Behind the table of a CNC router the bed runs on for over half a metre, open between its beams. Close this gap, so that chips stay on top until they are swept up and don't fall under the bed.

Measured from the table's rear edge (y rearward) and from the top of the bed's beams (z up):

- the side beams' tops lie at z = 0, from 530 to 650 mm either side of the centre line
- a rear cross beam, also at z = 0, runs from y = 475 to 575, where the bed ends; it can be tapped
- the table is 1250 mm wide, its top is at z = 28 and its underside at z = 3
- a cross beam under the table reaches back to y = 14; its top is at z = -17
- side guards begin 626 mm from the centre line
- up to y = 80, a dust brush sweeps down to z = 20; up to y = 16, the cutter, 28 mm out of its collet, comes down to z = 10

It carries chips only and is not a step. 300 a year.

The deck carries nothing but chips, so 2 mm DC01 sheet is strong enough, cut on the laser and bent once.

It is 1250 mm wide, which leaves 1 mm to each side guard and lets both short edges rest on the side beams. It starts 1 mm behind the table and lies flat to y = 555. There it turns up at about 39° to roughly the table's height. This lip holds the chips back and stiffens the rear edge. The flat part is 18 mm below the brush and 8 mm below the cutter.

Six M6 screws fix it to the rear cross beam, where it is easy to reach. Nothing supports the middle of the front edge over 1060 mm, so the plain sheet would sag by 3 to 8 mm under its own weight. The sheet's top starts 1 mm below the table's underside, so a slit of 4 to 9 mm would open there, and chips as well as dust would fall through it under the bed. A steel angle of 30 x 30 x 3, 1040 mm long, is therefore stitch-welded under it from y = 20 to 50, between the side beams and behind the cross beam under the table. That holds the sag below half a millimetre and the slit below 1.5 mm; some fine dust will still trickle through. The finish is powder coat.

CAD program (CadQuery, mm):

```python
"""Rear deck. y counts from the table's front edge and z from the floor: the brief's zero lies at y = 2520, z = 802."""

import math
import cadquery as cq

SHEET = 2
BEND_R = 2
CLEAR = {3: 3.4, 4: 4.5, 5: 5.5, 6: 6.6, 8: 9, 12: 13.5}
TABLE_Z, PLATE_W, PLATE_L, PLATE_T = 830, 625, 1260, 25
TABLE_LAND_RISE = 3
TABLE_SEAT = TABLE_Z - PLATE_T
BED_Y = 1540
BED_L = 3110
BED_TOP = TABLE_SEAT - TABLE_LAND_RISE
BED_REAR = BED_Y + BED_L / 2
CROSS = 100
REAR_CROSS_Y, DECK_SCREW_X = BED_REAR - CROSS / 2, (-494, -242, -62, 62, 242, 494)
DECK_KNEE, DECK_TIP = 3075, (3110, 830)
ANGLE, ANGLE_T, ANGLE_L, ANGLE_Y = 30, 3, 1040, 2 * PLATE_L + 20  # 10 clear of each side beam, 6 behind the cross beam under the table

slope = math.atan2(DECK_TIP[1] - BED_TOP, DECK_TIP[0] - DECK_KNEE)
upper_knee = (DECK_KNEE - SHEET * math.tan(slope / 2), BED_TOP + SHEET)
upper_tip = (DECK_TIP[0] - SHEET * math.sin(slope), DECK_TIP[1] + SHEET * math.cos(slope))

deck = (
    cq.Workplane("YZ", origin=(-PLATE_W, 0, 0))
    .polyline([(2 * PLATE_L + 1, BED_TOP), (DECK_KNEE, BED_TOP), DECK_TIP,
               upper_tip, upper_knee, (2 * PLATE_L + 1, BED_TOP + SHEET)])
    .close()
    .extrude(2 * PLATE_W)
)
deck = deck.edges(cq.selectors.NearestToPointSelector((0, DECK_KNEE, BED_TOP))).fillet(BEND_R + SHEET)
deck = deck.edges(cq.selectors.NearestToPointSelector((0, *upper_knee))).fillet(BEND_R)

# a steel angle, stitch-welded under the front edge, keeps it from sagging
angle = (
    cq.Workplane("YZ", origin=(-ANGLE_L / 2, 0, 0))
    .polyline([(ANGLE_Y, BED_TOP), (ANGLE_Y, BED_TOP - ANGLE), (ANGLE_Y + ANGLE_T, BED_TOP - ANGLE), (ANGLE_Y + ANGLE_T, BED_TOP - ANGLE_T),
               (ANGLE_Y + ANGLE, BED_TOP - ANGLE_T), (ANGLE_Y + ANGLE, BED_TOP)])
    .close()
    .extrude(ANGLE_L)
)

screw_holes = (
    cq.Workplane("XY", origin=(0, REAR_CROSS_Y, BED_TOP))
    .pushPoints([(x, 0) for x in DECK_SCREW_X])
    .circle(CLEAR[6] / 2)
    .extrude(SHEET)
)

result = deck.union(angle).cut(screw_holes)
```
